Glass display shelves need carrying along their rear edge, in front of a cabinet's back. Datum: the cabinet's centreline, the front face of its back panel and the shelf's upper face.

- Three loose glasses, each 8 mm thick, make one shelf. Their rear edges are 25 mm in front of the back. Neighbouring glasses end 312 and 322 mm from the centreline, and each must stay in its bay when the next is taken out.
- The side frames are 1,294 mm apart inside and may be cut into by 8 mm, from the rear.
- The back is 6 mm thick and runs the full width behind.
- With plates at the rear, the shelf brings 180 N, centred 35 mm in front of the back. Sag: 3 mm at most.
- Stay within 20 mm of height, as plates stand below.
- 600 a year.

Held only at its ends, an oak rail this slim would sag about 30 mm under 180 N. It therefore hangs on the back as well: seven pilots, 200 mm apart and 20 mm deep, take 3 mm screws from behind. The load tries to roll the rail forward, so each screw sees 180 × 35 / 9 / 7 = 100 N. That wants a lasting load test.

The rail is 45 mm deep and 18 mm thick, routed from oak. A ledge 22 mm wide and 8 mm deep carries 20 mm of each glass and brings the glass level with the rail's top. Below it 10 mm of wood remains. Two nibs, 6 mm wide and 317 mm from the centre, stand between the glasses and keep each in its bay.

Each end has a tongue 7.5 mm long, over the rear 20 mm only, which slides into the side frame from behind.

CAD program (OpenSCAD, mm):

```openscad
// Plate rail. Its ledge has a bay for each shelf glass; the nibs between them keep each in its place.

$fn = 96;

HUTCH_HALF = 665;
BOARD = 18;
BACK = 6;
SLACK = 0.5;
INSIDE_R = 3.5;
GROOVE = 8;
SHELF_GLASS = 8;
PLATE_RAIL = 45;
LEDGE = 22;
RAIL_TENON = 20;
NIB = 6;
NIB_X = 317;
LONG = 25;
PILOT = 2.1;
BACK_SCREWS = [-600:200:600];
BACK_PILOT = LONG - BACK + 1;
eps = 0.01;

x = HUTCH_HALF - BOARD;
tip = x + GROOVE - SLACK;

function both_halves(points) = concat(
    points,
    [for (i = [len(points) - 1:-1:0]) [-points[i][0], points[i][1]]]
);

module rail() {
    translate([0, 0, -BOARD])
        linear_extrude(BOARD)
            offset(r = -INSIDE_R) offset(delta = INSIDE_R)
                polygon(both_halves([
                    [x, -PLATE_RAIL],
                    [x, -RAIL_TENON],
                    [tip, -RAIL_TENON],
                    [tip, 0]
                ]));
}

module bays() {
    for (i = [-1:1])
        translate([i * 2 * NIB_X, -PLATE_RAIL, -SHELF_GLASS])
            linear_extrude(SHELF_GLASS + eps)
                offset(r = INSIDE_R) offset(delta = -INSIDE_R)
                    square([2 * NIB_X - NIB, 2 * LEDGE], center = true);
}

module pilots() {
    for (screw_x = BACK_SCREWS)
        translate([screw_x, eps, -BOARD / 2])
            rotate([90, 0, 0])
                cylinder(d = PILOT, h = BACK_PILOT + eps);
}

difference() {
    rail();
    bays();
    pilots();
}
```
